- Closes the gap where a robot joint's output turns in the mouth of its housing.
- Datum: the housing's mouth face, z into the housing.
- Housing, painted aluminium casting: bore 90 mm with a 0.5 mm chamfer, mouth 97 mm across.
- Output, aluminium: 87 mm across, passing through the mouth; the ring turns with it.
- A rubber band on the output has its end face at z = −3, and pushes toward the mouth with about 40 N.
- The next fixed parts inside the housing, a ring of screw heads, begin at z = 9.5.
- Motion: up to 185°/s, back and forth.
- Dust and splashes outside; no oil at the rubbing face.
- Needed: 1,200 a year.

Rubber rubbing straight on the housing would grab and wear, so a hard, slippery ring goes between. Acetal runs dry on aluminium, so the mouth's face must be machined and kept free of paint. The duty is light: 40 N on about 880 mm² is 0.045 MPa, at 3.23 rad/s × 47 mm = 0.15 m/s.

It is a plain turned part, cut from acetal tube. The 3 mm flange fills the space between band and mouth, and at 97 mm across lies flush with the housing.

A sleeve, 89.4 mm outside, reaches 3 mm into the bore with 0.3 mm of play all round. Dirt that gets past the rubbing face must then turn a corner and follow a narrow gap. The 87.2 mm bore slips over the output with 0.1 mm to spare each side, so the band can push the ring up as its face wears.

The part in build123d (millimetres):

```python
"""Large slide ring. z = 0 is its face on the band; the housing's mouth, the brief's datum, is at z = 3."""

from dataclasses import dataclass
from build123d import *

CONE_POINT = {3: (0.75, 1.5), 4: (1, 2)}  # ISO 4027, 90 degrees: across the tip, key
CAP_SCREWS = {  # ISO 4762: thread, length
    "Reducer screw": (3, 25), "Long reducer screw": (3, 30), "Output screw": (3, 20), "Plate screw": (3, 12), "Bracket screw": (3, 16),
    "Inlet screw": (2.5, 8), "Board screw": (3, 6), "Clamp screw": (2, 10), "Head screw": (2, 10),
}
LEAD_IN = 0.5
EDGE_BREAK = 0.3
PILOT = 0.01
BOND = 0.05
CAM_BOND = 0.02
LIGHT_PRESS = 0.01
BARREL_STEP = 0.5
BAND_STRETCH = 1.6
COUPLER_SINK = 0.3
DRAW = 0.3
SLIDE_FLANGE, SLIDE_SLEEVE, SLIDE_PLAY = 3, 3, 0.3
HOUSING_WALL = 3
WINDOW_H = 10
WINDOW_DROP = 1
GEAR_INSET, GEAR_RIM = 4, 3  # output face inside the mouth; bolt circle inside the rim
FLEX_FLANGE = 3
SEAL_W = 4
SEAL_RING = 4
SEAL_RELIEF = 0.1
BEARING_LIP = 1.5
END_FLOAT = 0.25
TUBE_SEAT = 10
REAR_PLATE_T = 6
SKIRT_GAP = 0.5
TRACK_W = 3.5
SOLENOID_D = 13


@dataclass(frozen=True)
class Connector:
    """A socket and its keyed plug, from the side unless it is upright. The origin is the foot of the mouth, and the lead leaves along +x."""

    name: str
    series: str
    width: float
    depth: float
    height: float
    plug: float
    pitch: float
    blade: tuple = ()  # of a flat tab that stands on edge: long, wide
    upright: bool = False
    spare: int = 0  # empty ways, which lie to one side of the lead

    level = property(lambda c: TAB_Z if c.blade else c.height / 2)  # of the lead, above the board
    engaged = property(lambda c: c.blade[0] if c.blade else c.depth - 1.5)


ARM_MOTOR = Connector("Arm motor", "Amass MR30, 3 ways, 15 A", 11.5, 11, 5.2, 7, 3.5)
TAB_Z = 4.6


@dataclass(frozen=True)
class Drive:
    """A round drive board."""

    name: str
    r: float
    post_r: float
    notch_r: float
    branch_fan: tuple
    motor: Connector
    motor_wire: float

    @property
    def lead_r(self):
        """Leads rise past the edge at this radius."""
        return self.r + 1.3


ARM_DRIVE = Drive("Arm drive board", 37, 33, 36.5, (35, 0, -55), ARM_MOTOR, 1.6)
FOUR_SCREWS = (45, 135, 225, 315)


@dataclass(frozen=True)
class Size:
    """A joint module. Its heights start where the axis of its side branch crosses the joint's, not at the ring."""

    name: str
    d: float  # at the mouth and the branch
    mouth: float
    branch: float
    seam: float
    top: float
    wave: float
    band: float
    cap_r: float
    cap_angles: tuple
    collar_d: float
    collar: float
    plug_d: float
    couplers: int
    coupler: tuple  # thread, length
    gear: int
    gear_d: float
    gear_l: float
    race_l: float
    flex_d: float
    ring_d: float
    ring_l: float
    ring_pcd: float
    gear_screws: int
    gear_screw: str
    ring_screws: int
    stator_d: float
    stator_bore: float
    stack: float
    end_turns: float
    bearing: str
    journal_d: float
    bearing_d: float
    bearing_w: float
    shaft_bore: float
    clip: tuple  # groove diameter, thickness
    preload_t: float
    brake_t: float
    brake_newtons: float
    tube_stock: float
    tube_d: float
    tube_bore: float
    tube_bearing: str
    tube_bearing_d: float
    track_r: float
    drive: Drive
    motor_torque: float
    motor_peak: float
    rated: float
    peak: float

    # Radii
    r = property(lambda s: s.d / 2 + BARREL_STEP)
    room_r = property(lambda s: s.r - HOUSING_WALL)
    gear_r = property(lambda s: (s.gear_d + PILOT) / 2)
    gear_screw_r = property(lambda s: s.gear_d / 2 - GEAR_RIM)
    race_r = property(lambda s: s.ring_d / 2 + GEAR_RIM)
    pocket_r = property(lambda s: s.ring_pcd / 2 + GEAR_RIM)
    stator_r = property(lambda s: (s.stator_d + BOND) / 2)
    seal_r = property(lambda s: s.journal_d / 2 + SEAL_RING)
    journal_r = property(lambda s: (s.journal_d + LIGHT_PRESS) / 2)
    seal_track_r = property(lambda s: (s.journal_d - SEAL_RELIEF) / 2)
    bearing_r = property(lambda s: s.bearing_d / 2)
    lip_r = property(lambda s: s.journal_d / 2 + 3)
    hub_r = property(lambda s: s.bearing_d / 2 + 2.5)
    seat_r = property(lambda s: s.journal_d / 2 - 0.5)
    seat_fit_r = property(lambda s: s.seat_r - PILOT / 2)
    cam_seat_r = property(lambda s: s.seat_r - CAM_BOND / 2)
    nose_r = property(lambda s: s.journal_d / 2 - 1.5)
    body_r = property(lambda s: s.journal_d / 2 + 1.25)
    boss_r = property(lambda s: s.track_r - TRACK_W)
    clamp_screw_r = property(lambda s: (s.seat_r + s.boss_r) / 2)
    plate_screw_r = property(lambda s: s.room_r - 3.25)
    sink_r = property(lambda s: (s.plug_d - s.collar_d + CONE_POINT[s.coupler[0]][0]) / 2 + COUPLER_SINK + s.coupler[1] + DRAW)
    band_bore = property(lambda s: (s.collar_d - BAND_STRETCH) / 2)
    pin_r = property(lambda s: s.track_r + 1 + SOLENOID_D / 2)
    head_r = property(lambda s: s.boss_r + 0.8)

    # Heights
    output_z = property(lambda s: GEAR_INSET - s.mouth)
    gear_z = property(lambda s: s.output_z + s.gear_l)
    gear_tap = property(lambda s: CAP_SCREWS[s.gear_screw][1] - s.race_l - FLEX_FLANGE + 2)
    front_z = property(lambda s: s.gear_z + SEAL_W + BEARING_LIP)
    stack_z = property(lambda s: s.front_z + s.bearing_w + 1.5)
    stack_top = property(lambda s: s.stack_z + s.stack)
    skirt_z = property(lambda s: s.stack_top + SKIRT_GAP)
    rear_z = property(lambda s: s.stack_top + 2)
    spring_z = property(lambda s: s.rear_z + s.bearing_w + s.preload_t + END_FLOAT)
    seat_z = property(lambda s: s.stack_top + s.end_turns + 1)
    deck = property(lambda s: s.seat_z + REAR_PLATE_T)
    window_z = property(lambda s: s.deck - WINDOW_DROP + WINDOW_H / 2)
    coupling_z = property(lambda s: -s.mouth - s.band)
    tube_z = property(lambda s: s.output_z - SEAL_W - TUBE_SEAT)


LARGE = Size(
    "Large", d=97, mouth=58, branch=60, seam=39, top=68, wave=31, band=9, cap_r=41.5, cap_angles=FOUR_SCREWS,
    collar_d=87, collar=7, plug_d=80, couplers=12, coupler=(4, 5),
    gear=20, gear_d=90, gear_l=28.5, race_l=17, flex_d=51, ring_d=70, ring_l=7.5, ring_pcd=62, gear_screws=12, gear_screw="Long reducer screw", ring_screws=16,
    stator_d=78, stator_bore=50, stack=23, end_turns=5, motor_torque=1, motor_peak=1.5, rated=64, peak=100,
    bearing="6805", journal_d=25, bearing_d=37, bearing_w=7, shaft_bore=17, clip=(22.9, 1.2), preload_t=0.5, brake_t=0.4, brake_newtons=59,
    tube_stock=16, tube_d=15, tube_bore=12, tube_bearing="F6702", tube_bearing_d=21, track_r=21, drive=ARM_DRIVE)


def section(*corners):
    """A half section about z, from corners (r, z), (r, z, chamfer, size) or (r, z, fillet, radius)."""
    with BuildSketch(Plane.XZ) as half:
        Polygon(*[corner[:2] for corner in corners], align=None)
        for r, z, finish, size in (corner for corner in corners if corner[2:]):
            finish(half.vertices().sort_by_distance((r, z, 0))[0], size)
    return half.sketch


def led(r, z, size=LEAD_IN):
    """A corner with a lead-in."""
    return r, z, chamfer, size


def slide_ring_section(s):
    """Its face rubs on the housing's mouth."""
    inner, sleeve, top = s.collar_d / 2 + 0.1, s.gear_d / 2 - SLIDE_PLAY, SLIDE_FLANGE + SLIDE_SLEEVE
    return section((inner, 0), (s.d / 2, 0), (s.d / 2, SLIDE_FLANGE), (sleeve, SLIDE_FLANGE), led(sleeve, top, EDGE_BREAK), (inner, top))


s = LARGE

with BuildPart() as ring:
    revolve(slide_ring_section(s))

result = ring.part
```
